A 3.5 kg battery slides into a mobile robot from behind, on two rails. Something must end its travel and hold it when the robot brakes.

Datum: the top of the steel floor plate, at the plane where the battery's front face must stop.

- The battery is 136 mm wide and 74 mm high. Its underside is 8 mm above the plate, and its front edges have 3 mm chamfers.
- The rails lie under the battery, 20 to 40 mm either side of the middle.
- The plate has two M4 threads, 28 mm either side of the middle and 17 mm ahead of the stop plane.
- Worst load: 100 N forward, when staff shove the battery home.
- The fixing can be reached with the battery in place.
- Dry interior; 600 needed yearly.

A single angle does this: laser-cut from 2 mm mild steel, bent once and zinc-plated.

The upright is 80 mm wide and 44 mm high, so it meets the battery's flat face from above the chamfer, at 11 mm, up to 44 mm. The foot points forward, away from the battery. Turned the other way it would run into the rails, and the battery would cover its screws.

The foot is 26 mm long, with two 4.5 mm holes at 17 mm. If the battery bears only on the top edge, 100 N × 44 mm gives 4.4 N m. The foot then levers on its toe, 9 mm beyond the screws. Across the two holes 71 mm of width is left, and the stress there is about 93 MPa against a yield of 235 MPa. Each screw is pulled with about 245 N, which an M4 carries easily.

The model, in build123d:

```python
"""Battery stop."""

from build123d import *

SIDES = (1, -1)  # the robot's right, its left: +y is forward here


def pair(x, y=0):
    return [(i * x, y) for i in SIDES]


CLEAR = {3: 3.4, 4: 4.5, 5: 5.5, 6: 6.6}  # ISO 273 clearance holes
BATTERY_STOP, BATTERY_STOP_FEET = (80, 26, 44), pair(28, 17)  # width, foot, height
BRACKET_T = 2


def angle_strip(width, foot, height, t):
    """A strip with one bend: its upright's outside at y = 0, its foot toward +y."""
    with BuildPart() as strip:
        with BuildSketch(Plane.YZ) as profile:
            Polygon((0, 0), (foot, 0), (foot, t), (t, t), (t, height), (0, height), align=None)
            for corner, r in (((t, t), t), ((0, 0), 2 * t)):
                fillet(profile.vertices().sort_by_distance((*corner, 0))[0], r)
        extrude(amount=width / 2, both=True)
    return strip.part


with BuildPart() as stop:
    add(angle_strip(*BATTERY_STOP, BRACKET_T))
    with Locations(*BATTERY_STOP_FEET):
        Hole(CLEAR[4] / 2)

result = stop.part
```
